Background: a survey drone's fuselage is two 1 mm ABS shells that meet on the centreline. A landing airbag in an 88 mm round canister looks out through an 89 mm hole cut across that seam. The part joins the shells here from inside and backs the edge of the hole.

Requirements, measured aft from the main frame's rear face:
- The hole's centre is at 57.5 mm, and the next frame's front face is at 273.5 mm.
- A keel beam stands on the belly on each side of the hole; the two are 101 mm apart.
- The belly's inside is gently curved and rises about 10 mm towards the rear.
- The canister hangs from a deck above and must pass freely.
- The seam must stay shut when the bag presses on the belly with up to 1.2 kN in all.
- The shells are bonded to the part.
- 100 are needed a year.

One piece does both jobs, so no joint falls at the edge of the hole, where the seam is weakest. It follows the belly's double curve, which a flat strip wouldn't, and at 100 a year printing it in PA12 avoids a tool.

The ring is 1.5 mm thick except at the seam, with an outside diameter of 100 mm, 0.5 mm clear of each keel beam. That laps the shell by 5.5 mm round the 89 mm hole. Its bore is 88.6 mm, so the canister has 0.3 mm all round.

Along the seam runs a strip 20 mm wide and 1 mm thick, which gives each shell a 10 mm lap. A shallow groove, 4 mm wide, holds adhesive right under the joint. A rib 1 mm wide stands up to 5 mm above the strip's outer face. By itself it is over five times as stiff as the flat strip, which matters over the long run behind the hole.

The strip is 272.5 mm long and stops 0.5 mm short of the frame at each end. A print of this length can come out 0.8 mm too long, and a strip exactly as long as the room between the frames then wouldn't go in. This one still has 0.2 mm to spare.

CAD program (CadQuery, mm):

```python
"""Airbag ring. Backs the edge of the airbag's hole, and the belly seam from there to the next frames.

y runs aft from the aircraft's nose, and z up; the main frame's rear face is at y = 578.45.
"""

from math import cos, hypot, radians, sin, tan
import cadquery as cq

BODY_WALL = 1.0
BOND = 0.18
PLY = 3
BODY_ROWS = [
    (80, 54, 38, 149, 2.3, 2.3), (156, 78, 25, 184, 2.6, 2.7), (250, 98, 16, 215, 3.1, 3.6), (354, 109, 9, 234, 3.7, 4.4),
    (478, 116, 4, 248, 3.8, 4.6), (624, 118, 3, 256, 3.8, 4.6), (790, 115, 8, 254, 3.8, 4.6), (957, 105, 24, 245, 3.8, 4.6),
    (1144, 85, 49, 236, 3.8, 4.5), (1352, 56, 85, 231, 3.7, 4.3), (1560, 38, 116, 226, 3.6, 4.0), (1688, 33, 129, 221, 3.5, 3.7),
    (1820, 23, 140, 210, 3.0, 3.0),
]
BODY_DRAFT = 1.6  # back and belly fall away from the centre seam
SPAR_Y = 592
SPAR_D = 27
CHUTE_FRAME = 855
MAIN_FRAME = SPAR_Y - SPAR_D / 2 - 0.05
SEAM_STRIP, SEAM_RIB, SEAM_GROOVE = (20, 1), (1, 5), (4, 0.15)  # the laps behind the centre seam: width and thickness, and those of their rib and glue groove
AIRBAG_D = 88
AIRBAG_Y = 636
END_PLAY = 0.5  # between the strip and each frame: a print can come out 0.8 too long


def steps(a, b, count):
    return [a + (b - a) * k / count for k in range(count + 1)]


def blend(rows, s):
    """The values at station s on a smooth curve through the rows."""
    k = min(max(sum(r[0] <= s for r in rows) - 1, 0), len(rows) - 2)
    h = rows[k + 1][0] - rows[k][0]
    t = (s - rows[k][0]) / h

    def slope(i, c):
        j = min(max(i, 1), len(rows) - 2)
        (a, u), (b, v), (d, w) = ((r[0], r[c]) for r in rows[j - 1:j + 2])
        return (v - u) / (b - a) + ((w - v) / (d - b) - (v - u) / (b - a)) / (d - a) * (2 * rows[i][0] - a - b)

    return [(1 + 2 * t) * (1 - t) ** 2 * rows[k][c] + t * (1 - t) ** 2 * h * slope(k, c) + t * t * (3 - 2 * t) * rows[k + 1][c] + t * t * (t - 1) * h * slope(k + 1, c)
            for c in range(1, len(rows[0]))]


def beside(curve, k, inset):
    """The point of a plane curve at k, moved to its right."""
    (u, v), (u0, v0), (u1, v1) = curve(k), curve(k - 1e-4), curve(k + 1e-4)
    run = hypot(u1 - u0, v1 - v0)
    return u + inset * (v1 - v0) / run, v - inset * (u1 - u0) / run


def through(points):
    return cq.Edge.makeSpline([cq.Vector(*p) for p in points], parameters=list(range(len(points))))


def slab(x=(-1500, 1500), y=(-500, 2000), z=(-600, 700)):
    return cq.Workplane("XY").box(x[1] - x[0], y[1] - y[0], z[1] - z[0], centered=False).translate((x[0], y[0], z[0]))


def body_point(y, angle, inset=0.0):
    """(x, z) on the section at y; the angle runs from the back (0) over the left side to the belly (180)."""
    def curve(a, y=y):
        half, low, high, below, above = blend(BODY_ROWS, y)
        s, c = sin(radians(a)), cos(radians(a))
        n = above if c > 0 else below
        r = (abs(s) ** n + abs(c) ** n) ** (-1 / n)
        return half * r * s, (low + high) / 2 + ((high - low) / 2 - half * r * s * tan(radians(BODY_DRAFT))) * r * c

    (x, z), (x1, z1), (x2, z2) = curve(angle), beside(curve, angle, 1), curve(angle, y + 0.05)
    taper = ((x2 - x) * (x1 - x) + (z2 - z) * (z1 - z)) / 0.05
    depth = inset * hypot(1, taper)
    return x + (x1 - x) * depth, z + (z1 - z) * depth


def body_wire(y, inset):
    points = [(x, y, z) for x, z in (body_point(y, a, inset) for a in steps(0, 180, 24))]
    points[0], points[-1] = (0, *points[0][1:]), (0, *points[-1][1:])
    return cq.Wire.assembleEdges([through(points), through([(-x, y, z) for x, y, z in points[::-1]])])


def hull(start, end, inset=0.0):
    """The fuselage between two stations, inset from its outside."""
    count = max(4, round((end - start) / 32))
    return cq.Workplane(obj=cq.Solid.makeLoft([body_wire(y, inset) for y in steps(start, end, count)]))


def seam_strip(start, end):
    """A ribbed lap behind the centre seam, on which both halves seat and are bonded."""
    (width, thick), (rib, height), (groove, depth), outer = SEAM_STRIP, SEAM_RIB, SEAM_GROOVE, BODY_WALL + BOND
    return (
        hull(start - 10, end + 10, outer)
        .intersect(slab((-width / 2, width / 2), (start, end), (0, 170)))
        .cut(hull(start - 12, end + 12, outer + thick).cut(slab((-rib / 2, rib / 2))))
        .cut(hull(start - 14, end + 14, outer + height))
        .cut(slab((-groove / 2, groove / 2), (start - 1, end + 1)).cut(hull(start - 16, end + 16, outer + depth)))
    )


seat, outer = cq.Workplane("XY", origin=(0, AIRBAG_Y, 0)), BODY_WALL + BOND
ring = (
    hull(AIRBAG_Y - 60, AIRBAG_Y + 60, outer)
    .intersect(seat.circle((AIRBAG_D + 12) / 2).extrude(20))
    .cut(hull(AIRBAG_Y - 62, AIRBAG_Y + 62, outer + 1.5))
    .cut(slab((-SEAM_STRIP[0] / 2 + 1, SEAM_STRIP[0] / 2 - 1)))
    .union(seam_strip(MAIN_FRAME + END_PLAY, CHUTE_FRAME - PLY - END_PLAY))
    .cut(seat.circle((AIRBAG_D + 0.6) / 2).extrude(20))
)

result = ring
```
